- Clamps a 0.8 mm steel wire inside a small brass post, by finger and without tools.
- Depths run from the top of the post, which is 8 mm across. The M3 thread goes 5 mm deep; below it the bore is plain, 2.5 mm.
- The top of the wire lies 5.7 mm deep, on the axis.
- It must press on the wire before its head meets the post.
- Room above the post: 10 mm.
- Changed rarely, indoors; one piece a year.

The wire lies 0.7 mm below the end of the thread, so a plain M3 screw would run out of thread before it touched. I give the tip a peg, 2 mm across and 1.6 mm long, that enters the 2.5 mm bore and reaches the wire.

Under the head the screw is 7 mm long. With the peg on the wire at 5.7 mm, the head stands 1.3 mm clear of the post, so all the force goes to the wire. About 3.6 mm of thread are then engaged, plenty for finger force.

The head is 6 mm across, 3.5 mm high and knurled for grip. A 2.3 mm relief, 1.1 mm long, lets the thread end cleanly under it. Everything lies on one axis, so the piece is turned, knurled, threaded and parted off from brass bar in one chucking.

CAD program (OpenSCAD, mm):

```openscad
// Clamp screw. A knurled M3 thumb screw with a dog point; the head stands on z = 0.

$fn = 96;

edge = 0.3;  // chamfer on small turned pieces
thumb_d = 6;
thumb_h = 3.5;
thumb_thread_d = 3;
thumb_l = 7;
thumb_relief_d = 2.3;
thumb_relief_l = 1.1;
dog_d = 2;
dog_l = 1.6;

head = thumb_d / 2;
thread = thumb_thread_d / 2;
relief = thumb_relief_d / 2;
dog = dog_d / 2;

module screw() {
    rotate_extrude()
        polygon([
            [0, -thumb_l],
            [dog, -thumb_l],
            [dog, dog_l - thumb_l],
            [thread, dog_l + thread - dog - thumb_l],
            [thread, -thumb_relief_l],
            [relief, -thumb_relief_l],
            [relief, 0],
            [head - edge, 0],
            [head, edge],
            [head, thumb_h - edge],
            [head - edge, thumb_h],
            [0, thumb_h]
        ]);
}

screw();
```
